Between the elbow and forearm of a robot is a fixed seam, closed by eight countersunk screws set radially. They lie in a groove 11 mm wide with a Ø94 floor, between edges of Ø96, their heads 0.3 mm below the floor. The seam itself opens in the groove's corner, against the forearm's edge. Something has to cover seam and screws and keep splashes out to IP54. The two sides never turn against each other. A fitter must be able to take the cover off to reach the screws and put the same one back, without tools or glue. It may stand up to 1 mm above the edges. One is needed per robot, 4,000 a year.

A closed rubber band does this with no fastener: it is stretched over the edge and pressed into the groove by thumb, and rolls off again for service. NBR stands grease and spilled drinks, and compression moulding gives a ring without a joint that could open.

The bore is moulded at Ø92.9, 1.2% under the groove's floor, so the band always grips the floor and lies tight over the screw holes. It is moulded 11.3 ± 0.2 mm wide, a little more than the groove, because the stretch takes 0.6% off its width. A band moulded at 11 mm would end up 0.07 mm short, and splashes could pass its end and reach the seam in the corner. This one is at least 11.03 mm wide when stretched on, and presses on both edges.

As moulded the outside is Ø96 and the wall 1.56 mm. Stretched on and squeezed between the edges, it comes to about Ø97.2, 0.6 mm above them. The section is a plain rectangle. A sealing lip would have nothing to do here, since neither side moves.

The model, in FreeCAD:

```python
"""Elbow flat ring."""

import FreeCAD as App
import Part
from FreeCAD import Vector

BAND_THICK, BAND_STRETCH = 1, 0.012  # a flat ring is moulded so much smaller than its seat
BAND_SPARE = 0.3  # and this one so much wider than its groove, since the stretch narrows it; within 0.2
ELBOW_SEAM_R, ELBOW_SEAM_WIDE = 48, 11


def flat_ring(r, wide):
    """The elbow's seam doesn't turn, and its ring has no lip."""
    inner = (r - BAND_THICK) * (1 - BAND_STRETCH)
    base = Vector(0, 0, -wide)
    return Part.makeCylinder(r, wide, base).cut(Part.makeCylinder(inner, wide, base))


result = flat_ring(ELBOW_SEAM_R, ELBOW_SEAM_WIDE + BAND_SPARE)
Part.show(result)
```
